Each load roller under a stacker's forks turns on two ball bearings of 20 mm bore, and this part carries them between a pair of rocker plates. From the roller's middle, the bearings' centres are 33 mm to each side; the plates' inner faces are at 41 mm and their outer faces at 47 mm, with bores of 19.97 mm. The whole rocker swings in a pocket 97 mm wide. A roller bears up to 4.3 kN and runs close to a dusty floor. 1,200 a year are wanted.

With only 1.5 mm between each plate and the pocket's wall, nothing may stand out beyond the plates: no head, nut or circlip. So the axle is a plain pin, 94 mm long and flush with both plates, held by a press fit. Turned to 20.012 mm, it is 0.04 mm tight in the plates and just tight in the bearings. If it ever crept, the pocket's walls would stop it.

Each end carries 2.15 kN, with 11 mm between the middles of bearing and plate. 2,150 x 11 / 785 = 30 MPa, so C45 is ample and needs no hardening, because the bearings do the turning.

A 1 mm chamfer at both ends leads it into the plates. One diameter and no shoulder make it a short job from bar, and it can't be fitted the wrong way round.

The part in OpenSCAD (millimetres):

```openscad
// Load axle.

$fn = 96;

TIGHT = 0.012;  // within k6, on pressed shafts and bearing journals
LOAD_W = 80;
AXLE_D = 20;
ROCKER_T = 6;

diameter = AXLE_D + TIGHT;
length = LOAD_W + 2 + 2 * ROCKER_T;
edge = 1;

r = diameter / 2;
half = length / 2;

// Revolves (radius, z) corners about z.
module turned(profile) {
    rotate_extrude() polygon(profile);
}

turned([[0, -half], [r - edge, -half], [r, edge - half], [r, half - edge], [r - edge, half], [0, half]]);
```
